At the rear of a camera drone, one piece must carry two antennas at right angles to each other and a 9 mm buzzer. It sits between two decks 22 mm apart, on knurled 6 mm standoffs 12 mm either side of the centreline. From the line through those standoffs, both decks end 5 mm behind, and a video transmitter ends 5 mm ahead; its plugs and two antenna leads, under 3 mm thick, need a way through. Each antenna rides on a flexible tube, 6 mm outside and 4 mm inside, which bends in a crash and mustn't pull out. Space behind the decks is free. The upper deck is fitted last. 200 are needed a year.

The standoffs and decks can do all the holding. Two eyes fill the 22 mm between decks, so the upper deck locks the piece down. Each bore is 6.3 mm with three ribs closing to 5.92 mm, which bite on the knurls.

Behind the decks the body carries two sockets, each 45 degrees from the middle, in a V that leans back 33 degrees. A socket is 5.7 mm in bore for the 6 mm tube and grips it over about 15 mm. A collar thickens the mouth, where a bending tube pries hardest.

Between the eyes, a room 13 mm wide takes the plugs. A tunnel leads the antenna leads back to a rounded hollow, where they turn up into the sockets. The buzzer presses into the rear face between ribs at 8.8 mm.

It is printed upright in PETG, with support under the sockets.

CAD program (CadQuery, mm):

```python
"""Tail mount. Its eyes fill the bay's height, and grip both knurls of the rear standoffs.

The origin is at the drone's centre, on the floor it stands on; y runs to the rear, and z up.
The line through the standoffs is at y = 72, and the lower deck's top at z = 16.5.
"""

from math import cos, radians, sin, tan
import cadquery as cq

ARM_T = 5.5
DECK_T = 2.5
BAY_H = 22
BOTTOM_Z = 6  # over the floor
ARM_Z = BOTTOM_Z + DECK_T
MIDDLE_Z = ARM_Z + ARM_T
BAY_Z = MIDDLE_Z + DECK_T
TOP_Z = BAY_Z + BAY_H
SLIP = 0.3
RIBS, RIB_R = 3, 1  # crush ribs, by which a printed bore grips
TAIL_Y = 77
TAIL_POST = (12, 72)
POST_BORE, POST_GRIP = 6.3, 5.92  # a printed eye, and the circle inside its ribs
WIRE_R = 2
EYE_D = 9.2
VEE_AT, VEE_HALF, VEE_LEAN = (84.5, 38.3), 45, 33
SOCKET_ROOT_D, SOCKET_D, SOCKET_L = 11, 8.6, 21
CROTCH_D, CROTCH_R = 9.2, 10
STALK_SEAT_D, STALK_LEAD, PLUG_L, LEAD_D = 5.7, 0.3, 14, 3.2  # the antenna's tube is pressed into the socket
COLLAR_D, COLLAR_L, COLLAR_TOP_D = 9.2, 2, 7.6
TAIL_BODY_HALF, TAIL_NECK = 9, 41.3
TAIL_FRONT, TAIL_REAR = 68, 90.5
PLUG_ROOM_W, PLUG_ROOM_Y = 13, 75  # behind the video transmitter: its plugs, and the leads of antennas and buzzer
LEAD_ROOM_W, LEAD_ROOM_H, LEAD_ROOM_Z, LEAD_BEND_R = 8, 8.4, 31.1, 3.6
BUZZER_D, BUZZER_GRIP, BUZZER_DEEP, BUZZER_Z = 9.3, 8.8, 5.5, 23.5  # 9 mm buzzer, held by crush ribs


def both_sides(half):
    """A right half, and its mirror image across the y axis."""
    return half + [(-x, *rest) for x, *rest in reversed(half) if x]


def outline(corners):
    """A sketch through corners (x, y, radius)."""
    sketch = cq.Sketch().polygon([corner[:2] for corner in corners + corners[:1]])
    for x, y, radius in corners:
        if radius:
            sketch = sketch.reset().vertices(cq.selectors.NearestToPointSelector((x, y, 0))).fillet(radius)
    return sketch.reset()


def ribbed_bore(d, grip):
    """A sketch of a printed bore, with crush ribs that reach in to the grip's diameter."""
    return cq.Sketch().circle(d / 2).parray(grip / 2 + RIB_R, 90, 360, RIBS).circle(RIB_R, mode="s").reset()


TAIL_POSTS = both_sides([TAIL_POST])
VEE = [cq.Plane(origin=(0, *VEE_AT), xDir=(0, cos(radians(VEE_LEAN)), -sin(radians(VEE_LEAN))),
                normal=(side * sin(radians(VEE_HALF)), cos(radians(VEE_HALF)) * sin(radians(VEE_LEAN)), cos(radians(VEE_HALF)) * cos(radians(VEE_LEAN)))) for side in (1, -1)]

shelf, neck = TOP_Z, TAIL_Y + SLIP
side = [(TAIL_FRONT, BAY_Z, 0), (TAIL_REAR, BAY_Z, 0), (TAIL_REAR, shelf, 3), (VEE_AT[0], TAIL_NECK, 2), (neck, TAIL_NECK, 1.2), (neck, shelf, 0), (TAIL_FRONT, shelf, 0)]
plan = [(TAIL_BODY_HALF, TAIL_FRONT, 2), (TAIL_BODY_HALF, VEE_AT[0], 6), (BUZZER_D / 2 + 2, TAIL_REAR, 2)]
seat, floor, mouth = STALK_SEAT_D / 2, SOCKET_L - PLUG_L, SOCKET_L + COLLAR_L
collar = [(0, SOCKET_L), (COLLAR_D / 2, SOCKET_L), (COLLAR_D / 2, SOCKET_L + COLLAR_L / 2), (COLLAR_TOP_D / 2, mouth), (0, mouth)]
socket = [(0, 0), (LEAD_D / 2, 0), (LEAD_D / 2, floor - 1.5), (seat, floor), (seat, mouth - 2 * STALK_LEAD), (seat + STALK_LEAD, mouth), (0, mouth)]
back = cq.Plane(origin=(0, TAIL_REAR, BUZZER_Z), xDir=(1, 0, 0), normal=(0, 1, 0))

mount = cq.Workplane("YZ").placeSketch(outline(side)).extrude(TAIL_BODY_HALF, both=True)
mount = mount.intersect(cq.Workplane("XY").placeSketch(outline(both_sides(plan))).extrude(TAIL_NECK + 1))

for plane in VEE:
    cone = cq.Solid.makeCone(SOCKET_ROOT_D / 2, SOCKET_D / 2, SOCKET_L, plane.origin, plane.zDir)
    mount = mount.union(cq.Workplane(obj=cone))
crotch = (
    cq.Workplane(VEE[0])
    .workplane(offset=CROTCH_R / tan(radians(VEE_HALF)))
    .circle(CROTCH_D / 2)
    .revolve(180 - 2 * VEE_HALF, (0, CROTCH_R, 0), (1, CROTCH_R, 0))
)
mount = mount.union(crotch)

eyes = cq.Workplane("XY", origin=(0, TAIL_POST[1], BAY_Z)).slot2D(2 * TAIL_POST[0] + EYE_D, EYE_D).extrude(BAY_H)
bores = (
    cq.Workplane("XY", origin=(0, 0, BAY_Z))
    .pushPoints(TAIL_POSTS)
    .placeSketch(ribbed_bore(POST_BORE, POST_GRIP))
    .extrude(BAY_H)
)
mount = mount.union(eyes).cut(bores)

plug_room = (
    cq.Workplane("XY", origin=(0, PLUG_ROOM_Y - PLUG_ROOM_W / 2, BAY_Z))
    .rect(PLUG_ROOM_W, PLUG_ROOM_W)
    .extrude(BAY_H)
    .edges("|Z")
    .fillet(WIRE_R)
)
lead_room = (
    cq.Workplane("XZ", origin=(0, VEE_AT[0] + 1, LEAD_ROOM_Z + LEAD_ROOM_H / 2))
    .rect(LEAD_ROOM_W, LEAD_ROOM_H)
    .extrude(TAIL_REAR)
    .edges("|Y")
    .fillet(1.5)
)
mount = mount.cut(plug_room).cut(lead_room)
mount = mount.cut(cq.Workplane("XY", origin=(0, *VEE_AT)).sphere(LEAD_BEND_R))  # both leads turn up into their sockets here

for plane in VEE:
    lengthwise = cq.Plane(origin=plane.origin, xDir=plane.xDir, normal=plane.yDir * -1)
    mount = mount.union(cq.Workplane(lengthwise).polyline(collar).close().revolve(360, (0, 0, 0), (0, 1, 0)))
    mount = mount.cut(cq.Workplane(lengthwise).polyline(socket).close().revolve(360, (0, 0, 0), (0, 1, 0)))

mount = mount.cut(cq.Workplane(back).placeSketch(ribbed_bore(BUZZER_D, BUZZER_GRIP)).extrude(-BUZZER_DEEP))
mount = mount.cut(cq.Workplane(back).circle(LEAD_D / 2).extrude(-TAIL_REAR))

result = mount
```
